Four fingers carry a stack of tinplate blanks of up to 20 kg by its two long edges, and swing outward by 7 degrees to let it go. Taking the stack's lower edge as datum, each hangs from a 10 mm thick carrier with a level slot for M6 screws, 120 mm above; the pivot is 150 mm above, and 60 mm from the stack's middle, while stacks are 95 to 265 mm wide. Sheet edges are sharp and slide on the finger at every cycle, four times a minute. The yearly need is 120.

Sliding sheet edges would score aluminium, so the finger is C45, laser-cut from 10 mm plate, tapped and blackened.

Swinging 7.2 degrees at 150 mm moves the foot out by about 19 mm, so a hook 12 long comes clear. The hook's top falls 1.5 mm toward the tip. For stacks up to about 157 wide this keeps it from lifting the edge as it swings out. Wider ones would rise by up to 4 mm, so there the gripper has to go that much lower before it opens.

Strength is no issue: with 98 N, twice its share, at the tip, the 8 mm deep hook sees 11 MPa. The shank is 14 wide.

The top widens to 28 for two M6 threads, 14 apart. Two screws in one slot keep the finger upright at any setting, and threads in the finger itself save holding nuts. Without them the finger can't be fastened. They go right through the 10 mm, 120 above the stack's lower edge and 7 to each side of the face that the stack lies against. The program draws them at their full 6; the holes for tapping are 5.

CAD program (CadQuery, mm):

```python
"""Finger. The stack lies against x = 0 and on z = 0; the hook falls toward its tip, so that it swings out without lifting stacks up to about 157 wide. Two M6 threads, at x = -7 and 7 and z = 120, hold it to its carrier."""

import cadquery as cq

PIVOT_Z = -42
JAW_H = 20
FINGER_T = 10
HOOK_Z = -192
HOOK = 12
FINGER_HOLES = (-7, 7)

CARRIER_Z = (PIVOT_Z - JAW_H / 2 - 30, PIVOT_Z - JAW_H / 2)

top = CARRIER_Z[0] + 22 - HOOK_Z
result = (
    cq.Workplane("XZ")
    .polyline([(0, 0), (0, top - 30), (-14, top - 24), (-14, top), (14, top), (14, 30), (10, -8), (-HOOK + 5, -8), (-HOOK, -4), (-HOOK, -1.5)])
    .close()
    .extrude(FINGER_T / 2, both=True)
    .pushPoints([(x, CARRIER_Z[0] + 10 - HOOK_Z) for x in FINGER_HOLES])  # level with the carrier's slot
    .circle(6 / 2)  # M6 threads, drawn at full diameter; tapping holes are 5
    .extrude(FINGER_T / 2, both=True, combine="cut")
)
```
